A vibrating trough lets small metal parts slide out of its mouth, and a gate must hold back the heap so that a layer no more than 26 mm high leaves. The trough is 1.5 mm sheet, 107 wide inside and 80 high. Its side walls are cut back at the mouth in a straight slope, 35° from upright, from the top edge down to 22 above the trough's underside. Zero is the top of that slope. The side walls have holes for M3 screws 18 and 46 down the slope, 11 in from its edge. Up to 2 litres of parts lean on the gate while the trough shakes 0.5 mm each way at 50 Hz. Hands reach over it to refill. Parts mustn't be scratched or stained. One per trough, 120 a year.

The gate is one blank of 1.5 mm stainless steel, laser-cut and bent, so there are no welds for parts to catch on and nothing that rusts.

It lies along the slope between the side walls, 106.4 wide. A tab 18 deep is bent back along each side and lies flat on the wall, where two M3 screws a side hold it, with locking nuts, as the holes in wall and tab are both plain. Two, 28 mm apart, keep it from turning about either one when the heap leans on it.

The nuts are drawn on the tab's inner face, where they and the screw ends stand in the heap and can catch and scratch parts. The screws must be turned round, with smooth button heads of stainless steel inside and the nuts outside on the wall.

The gate has 0.3 of play to each wall. Bending scatters its width and the trough's by some 0.3 each, so at the full 107 about half the gates would have to be forced in. At 106.4 over the tabs the widest gate, 106.7, still goes into the narrowest trough; the screws then draw the thin walls onto the tabs.

The sheet ends 66 mm down the slope, which is 54 lower. That leaves about 24 mm over the trough's floor, inside the 26 allowed. A longer gate would choke the flow.

At the top a strap 20 deep is bent level toward the heap. It stiffens the long edge against the shaking and gives the hand a smooth bend to brush. All edges are deburred.

The part in build123d (millimetres):

```python
"""Gate. x runs down the slope of the trough's mouth."""

import math
from build123d import *

CLEAR = {3: 3.4, 4: 4.5, 5: 5.5, 6: 6.6, 8: 9}
UPWARD = (0, 0, 1)
CUT = Mode.SUBTRACT
TROUGH_W = 110
TROUGH_T = 1.5
TROUGH_SLOPE = 35
GATE_L, GATE_TAB, GATE_STRAP, GATE_SCREWS = 66, 18, 20, (18, 46)
GATE_PLAY = 0.3  # to each wall, as bending scatters the widths of gate and trough


def on(x, y, z, way=UPWARD):
    """A place on a face; way points out of it."""
    return Location(Plane((x, y, z), z_dir=way))


def drill(places, d, depth):
    with Locations(*places):
        Cylinder(d / 2, depth, align=(Align.CENTER, Align.CENTER, Align.MAX), mode=CUT)


def folded(points, t, plane, half_width, r=None):
    """Extrudes a strip of sheet, bent to inner radius r; the points run along one face, and the metal lies to their left."""
    r, line = r or t, [Vector(*p) for p in points]
    ways = [(b - a).normalized() for a, b in zip(line, line[1:])]
    lefts = [Vector(-w.Y, w.X) for w in ways]
    other = [p + (a + b) * (t / (1 + a.dot(b))) for p, a, b in zip(line, lefts[:1] + lefts, lefts + lefts[-1:])]
    with BuildSketch(plane) as side:
        with BuildLine():
            Polyline(*line, *other[::-1], close=True)
        make_face()
        for k in range(1, len(line) - 1):
            outer, inner = (line[k], other[k]) if ways[k - 1].cross(ways[k]).Z > 0 else (other[k], line[k])
            for corner, radius in ((outer, r + t), (inner, r)):
                fillet(side.vertices().sort_by_distance(corner)[0], radius)
    extrude(side.sketch, amount=half_width, both=True)


GATE_HOLES = [on(x, s * (TROUGH_W / 2 - TROUGH_T), -GATE_TAB + 7, (0, s, 0)) for s in (-1, 1) for x in GATE_SCREWS]

y, lean = TROUGH_W / 2 - TROUGH_T - GATE_PLAY, math.radians(90 - TROUGH_SLOPE)
with BuildPart() as gate:
    folded([(y, -GATE_TAB), (y, 0), (-y, 0), (-y, -GATE_TAB)], TROUGH_T, Plane.YZ.offset((GATE_L + 6) / 2), (GATE_L - 6) / 2)
    folded([(10, 0), (0, 0), (-GATE_STRAP * math.cos(lean), -GATE_STRAP * math.sin(lean))], TROUGH_T, Plane.XZ, y - 2 * TROUGH_T - 1)
    drill(GATE_HOLES, CLEAR[3], GATE_PLAY + TROUGH_T)  # from the wall's face through the tab

result = gate.part
```
